This frame carries the wiping pad of a window robot and lets it follow the glass by 1.5 mm up and down. Datum: robot centre, with z from the frame's underside in mid-position.

- A chamber 194 x 160, corner radius 10, passes through it. A rubber seal will be glued on the frame's top, 3.3 to 5.2 from the chamber wall.
- The chassis underside is at z 5. At x ±109, y ±58 it has guide slots, 7 in x by 6.5 in y, in roofs from z 12.5 to 14.5. Springs of 8.5 diameter and 2 N press down from these roofs.
- Corner rollers, 21 across, stand at ±112, ±112 and move 2.5 inward in y.
- Screwdrivers pass at x ±108, y ±76 to heads 5.5 across.
- Hook tapes 1 thick hold the pad: one of 100 x 12 centred 109.5 out on each side, and an L at each corner, 10 wide, from 86 to 115.5.

The body is 240 square. The pad presses with 42 N, wet. Quantity: 30,000 a year.

The frame must slide freely, stop at both ends and give the pad a flat, airtight face. It is an ABS moulding, 239 mm square and 2.5 mm thick, with every recess open to the top or the underside.

The opening leaves about 3.3 mm round the chamber, so the rubber has a ledge to sit on. Four 6 mm posts run in the slots with more play across the robot than along it. They end at z 16, which is 1.5 mm above the guide roofs; a washer-head screw in each post makes the lower stop. A raised land 1 mm high meets the chassis after 1.5 mm and makes the upper one.

The corners are cut back to 98.5 mm. With a roller fully pushed in, 0.5 mm remains. The tapes lie in beds 1 mm deep, so the pad also seals on the plastic between them. Holes of 7 mm let the screwdriver through, and hollows under the posts avoid thick plastic.

The four screwdriver holes lie outside the rubber seal and, left open, would let outside air to the back of the pad, 5 mm from the frame's opening. So each gets a disc of waterproof adhesive film, 14 mm across and 0.1 mm thick, stuck on the underside after the screws are in and before the pad goes on. The disc clears the opening by 1.5 mm and the tape beds by more, and the soft pad takes up its thickness. Whoever takes the screws out again must stick on new discs.

The part in build123d (millimetres):

```python
"""Pad carrier."""

import math
from build123d import *

WALL = 2
DRAFT = 1
RIB_DRAFT = 0.6
PLAY = 0.2
LEAD_IN = 0.4
GRIP = 4
SKIN_LEFT = 1.4  # floor of a blind screw hole
PILOT = 2.3
BOSS = 6
WASHER_SCREW_L = 8
TOWER_X, TOWER_Y, TOWER_BORE = 108, 76, 7
TOWERS = [(side * TOWER_X, y) for side in (-1, 1) for y in (-TOWER_Y, TOWER_Y)]
BASE_Z, BAND = 12, 119.5
TRAY = (194, 160, 10)
CARRIER_Z, CARRIER_T, CARRIER_NOTCH, NOTCH_R = 7, 2.5, 98.5, 12
CARRIER_TOP = CARRIER_Z + CARRIER_T
CARRIER_FLOAT, CARRIER_X, CARRIER_Y, CARRIER_GAP, CARRIER_LAND = 1.5, 109, 58, 3.3, (5.5, 7)  # gap and land count from the tray
CARRIER_POSTS = [(s * CARRIER_X, t * CARRIER_Y) for s in (-1, 1) for t in (-1, 1)]
CARRIER_SPRING_L = 10
DOME_Z = CARRIER_TOP + CARRIER_SPRING_L
CARRIER_POST_Z = DOME_Z + WALL + CARRIER_FLOAT
TAPE, TAPE_AT, TAPE_T, CORNER_TAPE = (100, 12), 109.5, 1, (86, 96, 115.5)
ON = (Align.CENTER, Align.CENTER, Align.MIN)
CUT = Mode.SUBTRACT


def lean(height, draft=DRAFT):
    return abs(height) * math.tan(math.radians(draft))


def grown(size, by):
    return size[0] + 2 * by, size[1] + 2 * by, size[2] + by


def rounded(z, width, length, radius=0, at=(0, 0)):
    with BuildSketch(Plane.XY.offset(z)) as outline:
        with Locations(at):
            RectangleRounded(width, length, radius) if radius > 0 else Rectangle(width, length)
    return outline.sketch


def cornered(corners, plane=Plane.XY):
    """An outline through corners (x, y, radius)."""
    with BuildSketch(plane) as outline:
        with BuildLine():
            Polyline(*[c[:2] for c in corners], close=True)
        make_face()
        for x, y, radius in corners:
            if radius:
                fillet(outline.vertices().sort_by_distance((x, y, 0))[0], radius)
    return outline.sketch


def drafted(outline, height, draft=DRAFT):
    """A level outline drawn up, or down if the height is negative, narrowing as it goes."""
    face = outline.face()
    solid = Solid.extrude_taper(face, (0, 0, abs(height)), draft)
    return solid if height > 0 else solid.mirror(Plane.XY.offset(face.center().Z))


def block(size, root, tip, at=(0, 0), draft=DRAFT):
    """A block of size (width, length, radius) at the height root, which narrows toward the height tip."""
    return drafted(rounded(root, *size, at=at), tip - root, draft)


def cones(spots, z0, z1, d0, d1, mode=Mode.ADD):
    (low, d_low), (high, d_high) = sorted([(z0, d0), (z1, d1)])
    with Locations(*[(x, y, low) for x, y in spots]):
        Cylinder(d0 / 2, high - low, align=ON, mode=mode) if d0 == d1 else Cone(d_low / 2, d_high / 2, high - low, align=ON, mode=mode)


def posts(spots, root, tip, d, mode=Mode.ADD):
    """Drafted round posts or pockets, d across at the tip."""
    cones(spots, root, tip, d + 2 * lean(tip - root, RIB_DRAFT), d, mode)


def seats(spots, mouth, floor, d, grip=GRIP):
    """Cored holes for pins and bushes: a lead-in, draft, and a straight grip at the far end."""
    way = math.copysign(1, floor - mouth)
    neck = floor - way * grip
    wide = d + 2 * lean(neck - mouth, RIB_DRAFT)
    with BuildPart() as pin:
        cones([(0, 0)], mouth, mouth + way * LEAD_IN, wide + 2 * LEAD_IN, wide)
        if abs(neck - mouth) > 2 * LEAD_IN:
            cones([(0, 0)], mouth + way * LEAD_IN, neck, wide, d)
        else:
            neck = mouth
        if grip:
            cones([(0, 0)], neck, floor, d, d)
    with Locations(*spots):
        add(pin.part, mode=CUT)


def pilots(spots, mouth, floor, d):
    """Drafted holes for tapping screws, d across where the thread bites."""
    seats(spots, mouth, floor, d + 0.08 - 2 * lean(floor - mouth, RIB_DRAFT), grip=0)


def notched(half, notch, radius):
    corner = [(half, notch, 1), (notch, notch, radius), (notch, half, 1)]
    return [(c * x - s * y, s * x + c * y, r) for c, s in ((1, 0), (0, 1), (-1, 0), (0, -1)) for x, y, r in corner]


def corner_tape_rule(grow=0):
    near, far, end = CORNER_TAPE[0] - grow, CORNER_TAPE[1] + grow, CORNER_TAPE[2] + grow
    centre = CARRIER_NOTCH + NOTCH_R
    return [(near, near, centre - near), (end, near, 1), (end, far, 1), (far, far, centre - far), (far, end, 1), (near, end, 1)]


top = CARRIER_POST_Z - CARRIER_Z
floor = top - WASHER_SCREW_L - 0.6
with BuildPart() as carrier:
    extrude(cornered(notched(BAND, CARRIER_NOTCH, NOTCH_R)), CARRIER_T)
    extrude(rounded(CARRIER_T, *grown(TRAY, CARRIER_LAND[1])) - rounded(CARRIER_T, *grown(TRAY, CARRIER_LAND[0])), BASE_Z - CARRIER_TOP - CARRIER_FLOAT)  # upper stop
    add(block(grown(TRAY, CARRIER_GAP + 0.05), 0, CARRIER_T), mode=CUT)
    posts(CARRIER_POSTS, CARRIER_T, top, BOSS)  # their screws' heads are the lower stop
    chamfer(carrier.edges().group_by(Axis.Z)[-1], 0.3)
    pilots(CARRIER_POSTS, top, floor, PILOT)
    posts(CARRIER_POSTS, 0, floor - SKIN_LEFT, BOSS / 2, CUT)
    posts(TOWERS, 0, CARRIER_T, TOWER_BORE, CUT)  # the shell's screws are reached through these, and film discs then close them
    with BuildSketch():  # the hook tapes lie sunk, so that the pad seals on the frame
        with PolarLocations(TAPE_AT, 4):
            RectangleRounded(TAPE[1] + 2 * PLAY, TAPE[0] + 2 * PLAY, 1)
        with PolarLocations(0, 4):
            add(cornered(corner_tape_rule(PLAY)))
    extrude(amount=TAPE_T, mode=CUT)

result = carrier.part
```
